- This piece ends the upward stroke of a dispenser's piston pump, and so sets the dose. It also keeps the glass cylinder from rising.
- Datum: the top end of the jacket round the cylinder. The jacket has a 20.5 x 1 outer thread over its top 6 mm.
- The glass, 17 mm outside and 14.2 mm inside, ends 0.2 mm below the datum. Liquid pressure can push it up with 27 N.
- A 14.19 mm piston passes through, and is drawn out for cleaning.
- The moving stop is 9.8 mm wide and lies 11.5 to 14.7 mm from the axis. It must be met 6 mm below the datum, with up to 60 N. The sleeve that carries it turns freely.
- An error of 0.1 mm in this height changes the dose by 16 µL.
- Room: a 28.6 mm circle, and 2.7 mm above the datum.
- 20,000 a year, steamed at 121 °C.

Because the sleeve turns freely, the stop can strike at any angle. The stop face is therefore a full ring, the flat underside of a collar 28 mm across. It overlaps the stop by up to 2.5 mm, over about 22 mm², so a 60 N blow presses with 60/22 = 2.7 MPa.

The height of this face sets the dose. The ring screws down until its 2 mm lip lands on the jacket's end, which puts the face 6 mm below without any adjustment. Glass-filled PP gives less under the blow than plain PP and bears the steam.

The lip's hole is 15.2 mm. That clears the piston by 0.5 mm a side and still covers 0.9 mm of the glass's end face, enough to hold it in.

Eight flats, 24 mm across, on the top 3 mm take a spanner. The ring is injection moulded round an unscrewing core, and its outside has a slight draft.

CAD program (OpenSCAD, mm):

```openscad
// Stop ring. It is screwed down on the jacket's end by its flats; its lip keeps the glass in.
// Heights count from the rim of the bottle below; the datum, the jacket's top end, is at JACKET_TOP, 143.6 mm up.

$fn = 96;

WALL = 2;
BORE = 14.2;
JACKET_D = 20.5;
PER_ML = 1000 / (PI * pow(BORE, 2) / 4);
MOST_ML = 10;
MARK_MOST = 65;
MARK_ZERO = MARK_MOST + MOST_ML * PER_ML;
STOP_UP = 9.5;
STOP_RING_D = 28;
STOP_RING_AF = 24;
STOP_RING_LOW = MARK_ZERO + STOP_UP;
STOP_RING_H = 8;
STOP_RING_TOP = STOP_RING_LOW + STOP_RING_H;
JACKET_TOP = STOP_RING_TOP - WALL;
eps = 0.01;

// Revolves a half section.
module spin(corners) {
    rotate_extrude()
        polygon(corners);
}

// Cutter for eight spanner flats between two heights, open at the top.
module octagon(across, low, top) {
    translate([0, 0, low])
        linear_extrude(top - low + eps)
            difference() {
                circle(across);
                rotate(22.5)
                    circle(across / 2 / cos(22.5), $fn = 8);
            }
}

r = STOP_RING_D / 2;
hole = BORE / 2 + 0.5;

difference() {
    spin([
        [JACKET_D / 2, STOP_RING_LOW],
        [r, STOP_RING_LOW],
        [r - 0.2, STOP_RING_TOP],
        [hole, STOP_RING_TOP],
        [hole, JACKET_TOP],
        [JACKET_D / 2, JACKET_TOP]
    ]);
    octagon(STOP_RING_AF, STOP_RING_TOP - 3, STOP_RING_TOP);
}
```
